- Closes the front or the rear of a 1U fibre enclosure, while labels behind it stay readable.
- Datum: hinge axis at y = 0, z = 0; x = 0 in the middle; +y into the box.
- Hinges: sheet curls of 2.25 mm inside radius at x ±190 to 205, with a mouth 3.0 mm high toward the box. The door goes in lying level and must not come out upright. When it is opened level in use, clips (front) or cover posts (rear), fitted later at y 4 behind its lower edge, keep it in.
- Opening: up to 440 wide, z -3.7 to 37.5. Stops at y 4, from x ±212.5 outward.
- Two sliding latches, 107 x 20.4 x 2, centred at z 23, end at x ±217 and move 4 mm inward. Each has a finger pocket, 15 x 14 inside, at x ±155, a 5 mm wide barb, 1.2 mm high, that must be stopped at x 166.5, and a 3.2 mm spring that pushes from x 114.5. The spring lies in a tunnel of the latch, 3.8 wide and 3.3 high, open toward the door and at the latch's inner end.
- Optional cam lock: 19 mm hole with 16 mm flats at z 20.5.
- Finger loads only. 10,000 a year.

It must be clear and survive being knocked, so I mould it in polycarbonate: a 3 mm plate, 434 x 41 mm.

Each hinge is a bar across a small window in the lower edge. The bar is 3.8 mm in diameter with flats 2.5 apart. With the door level the flats pass the 3.0 mm mouth; upright, the 3.8 mm height can't.

The latches run on the inner face between ribs 2.5 mm high, whose tops are also the stop at y = 4. Two pairs of claws hold each latch down, reaching 1.6 mm in from the ribs. Under every claw there is a window, so the mould opens straight and needs no slides. A larger window, 23 x 15 mm, lets a finger into the pocket through the whole 4 mm stroke, and its outer end stops the barb. A shallow groove lets the barb pass the outer claws during fitting. A small block between the ribs seats the spring.

Both halves are mirror images, and the same piece serves front and rear.

The part in FreeCAD (millimetres):

```python
"""Door."""

import math

import FreeCAD as App
import Part
from FreeCAD import Vector

PLAY = 0.5
CUTOUT_X = 190
HINGE_W = 15
BAR_D = 3.8
BAR_FLATS = 2.5
HINGE_X = CUTOUT_X + HINGE_W / 2
DOOR_W, DOOR_T, DOOR_LOW, DOOR_TOP, DOOR_EDGE, HINGE_WINDOW = 434, 3, 3.7, 37.3, 1.2, 10
LOCK_Z, LOCK_D, LOCK_FLATS = 20.5, 19, 16  # double-D hole of a 19 mm cam lock
LATCH_Z, LATCH_L, LATCH_H, LATCH_T, LATCH_TRAVEL, LATCH_PLAY = 23, 107, 20.4, 2, 4, 0.25
LATCH_X = DOOR_W / 2 - LATCH_L
RIB_W, RIB_H, CLAW_XS, CLAW_L, CLAW_REACH, CLAW_T = 1.3, LATCH_T + 2 * LATCH_PLAY, (122, 201), 10, 1.6, 1.2
POCKET_X, POCKET, POCKET_WALL = 155, (18, 17, 4), 1.5
BARB_L = 4
GROOVE_X = 180
GROOVE_H = 0.8
SPRING_D = 3.2
SPRING_X = LATCH_X + LATCH_TRAVEL + PLAY
BOLT_W = 5
DOOR_STOP = DOOR_T / 2 + RIB_H
DRAFT = 1


def block(x0, x1, y0, y1, z0, z1):
    """A box between its faces."""
    return Part.makeBox(x1 - x0, y1 - y0, z1 - z0, Vector(x0, y0, z0))


def both_sides(*shapes):
    """The shapes and their mirror images on the other half of the door."""
    return list(shapes) + [shape.mirror(Vector(0, 0, 0), Vector(1, 0, 0)) for shape in shapes]


def rectangle(x, y, z, length, height):
    """A rectangular wire around a point, square to the y axis."""
    dx, dz = length / 2, height / 2
    corners = [(-dx, -dz), (dx, -dz), (dx, dz), (-dx, dz), (-dx, -dz)]
    return Part.makePolygon([Vector(x + u, y, z + v) for u, v in corners])


def claw_windows():
    """The drafted openings under the claws of one latch."""
    depth = DOOR_STOP + DOOR_T / 2
    growth = 2 * depth * math.tan(math.radians(2 * DRAFT))
    offset = (LATCH_H + 2 * LATCH_PLAY - CLAW_REACH) / 2
    windows = []
    for x in CLAW_XS:
        for z in (LATCH_Z - offset, LATCH_Z + offset):
            inside = rectangle(x, DOOR_STOP, z, CLAW_L, CLAW_REACH)
            outside = rectangle(x, DOOR_STOP - depth, z, CLAW_L + growth, CLAW_REACH + growth)
            windows.append(Part.makeLoft([inside, outside], True, True))
    return windows


def double_d(center, u, v, diameter, flats):
    """A double-D face with its flats square to u and its arcs at the ends of v."""
    r, a = diameter / 2, flats / 2
    b = math.sqrt(r**2 - a**2)
    p1, p2 = center + u * a + v * b, center - u * a + v * b
    p3, p4 = center - u * a - v * b, center + u * a - v * b
    outline = [
        Part.Arc(p1, center + v * r, p2),
        Part.LineSegment(p2, p3),
        Part.Arc(p3, center - v * r, p4),
        Part.LineSegment(p4, p1),
    ]
    return Part.Face(Part.Wire([curve.toShape() for curve in outline]))


face, edge, rib_end, inner = DOOR_T / 2, LATCH_H / 2 + LATCH_PLAY, LATCH_X - LATCH_TRAVEL, POCKET[0] / 2 - POCKET_WALL

door = block(-DOOR_W / 2, DOOR_W / 2, -face, face, -DOOR_LOW, DOOR_TOP)
hinge_window = block(
    HINGE_X - HINGE_W / 2 - PLAY, HINGE_X + HINGE_W / 2 + PLAY, -DOOR_T, DOOR_T, -DOOR_LOW, HINGE_WINDOW
)
lock = double_d(Vector(0, DOOR_T, LOCK_Z), Vector(1, 0, 0), Vector(0, 0, 1), LOCK_D, LOCK_FLATS)
door = door.cut(both_sides(hinge_window)).cut(lock.extrude(Vector(0, -2 * DOOR_T, 0)))

# a finger reaches the latch through this window, whose outer end stops the latch's barb
finger_window = block(
    POCKET_X - inner - LATCH_TRAVEL, POCKET_X + inner + BARB_L, -DOOR_T, DOOR_T, LATCH_Z - inner, LATCH_Z + inner
)
door = door.cut(both_sides(finger_window))

bottom_edges = [
    e
    for e in door.Edges
    if abs(e.CenterOfMass.z + DOOR_LOW) < 1e-5 and abs(e.tangentAt(e.FirstParameter).x) > 0.99
]
door = door.Solids[0].makeFillet(DOOR_EDGE, bottom_edges)

bar = double_d(
    Vector(HINGE_X - HINGE_W / 2 - PLAY, 0, 0), Vector(0, 1, 0), Vector(0, 0, 1), BAR_D, BAR_FLATS
).extrude(Vector(HINGE_W + 2 * PLAY, 0, 0))

# ribs that guide and stop the latch
ribs = block(
    rib_end - RIB_W, DOOR_W / 2, face, DOOR_STOP, LATCH_Z - edge - RIB_W, LATCH_Z + edge + RIB_W
).cut(block(rib_end, DOOR_W / 2, face, DOOR_STOP, LATCH_Z - edge, LATCH_Z + edge))
# seat of the spring
seat = block(rib_end, SPRING_X, face, DOOR_STOP, LATCH_Z - SPRING_D / 2, LATCH_Z + SPRING_D / 2)
door = door.fuse(both_sides(bar, ribs, seat)).removeSplitter()

groove = block(
    GROOVE_X, DOOR_W / 2, face - GROOVE_H, face, LATCH_Z - BOLT_W / 2 - PLAY, LATCH_Z + BOLT_W / 2 + PLAY
)
door = door.cut(both_sides(groove, *claw_windows()))

claw_z = (2 * edge + RIB_W - CLAW_REACH) / 2
claw_h = RIB_W + CLAW_REACH
claws = [
    block(x - CLAW_L / 2, x + CLAW_L / 2, DOOR_STOP, DOOR_STOP + CLAW_T, z - claw_h / 2, z + claw_h / 2)
    for x in CLAW_XS
    for z in (LATCH_Z - claw_z, LATCH_Z + claw_z)
]
result = door.fuse(both_sides(*claws)).removeSplitter()
Part.show(result)
```
